Between the copper of a motor winding and the earthed stator core lies this insulation, one in each of 36 slots, or 144,000 a year. Seen from the core's axis, a slot starts at a radius of 107 mm, 9.4 mm wide, opens by 5° on each side and ends in a round bottom of 6.5 mm radius centred at 128 mm; the core is 210 mm long, and the coils begin to bend 10 mm beyond each face. Wires at up to 690 V between phases are pushed in through the 3.6 mm mouth on the bore side, a wedge then closes the slot from 107 mm outward, and the winding works at about 130 °C in varnish.

Every tenth of a millimetre here is taken from the copper, so the liner is a film and not a moulding. Polyester film 0.35 mm thick takes 0.7 mm of the slot's width, is tough enough for wires being pushed past it, and bonds with the varnish.

It is one U-shaped piece that follows the flanks and the round bottom, so there is no seam behind the copper. The side toward the bore stays open for the wires. Both legs run right down to 107 mm, where the wedge presses them to the teeth and closes the insulation.

At 222 mm long it stands 6 mm out of each core face. That keeps the wires off the sharp end sheets and lengthens the path to earth, and it still ends 4 mm before the coils bend.

A steel-rule die cuts the blanks from roll, and they are formed hot to the slot's section.

The part in FreeCAD (millimetres):

```python
"""Slot liner."""

from math import cos, radians, sin, tan
import FreeCAD as App
import Part
from FreeCAD import Vector

CORE_LENGTH = 210
BORE_R = 105
SLOTS = 36
SLOT_FROM = 107
SLOT_CENTRE = 128
SLOT_R = 6.5
LINER_T = 0.35
CUFF = 6


def slot_half(at, inset=LINER_T):
    """Half the slot's width at a radius."""
    lean = radians(180 / SLOTS)
    return (SLOT_R - inset) / cos(lean) - (SLOT_CENTRE - at) * tan(lean)


def slot(start, inset=0):
    """A stator slot between parallel teeth, from the radius start outward"""
    lean, r, half = radians(180 / SLOTS), SLOT_R - inset, slot_half(start, inset)
    u, v = SLOT_CENTRE - r * sin(lean), r * cos(lean)
    sides = Part.makePolygon([
        Vector(u, v, 0),
        Vector(start, half, 0),
        Vector(start, -half, 0),
        Vector(u, -v, 0),
    ])
    end = Part.Arc(Vector(u, -v, 0), Vector(SLOT_CENTRE + r, 0, 0), Vector(u, v, 0))
    return Part.Face(Part.Wire(sides.Edges + [end.toShape()]))


length = Vector(0, 0, CORE_LENGTH + 2 * CUFF)
liner = slot(SLOT_FROM).extrude(length)
liner = liner.cut(slot(BORE_R, LINER_T).extrude(length))

result = liner
Part.show(result)
```
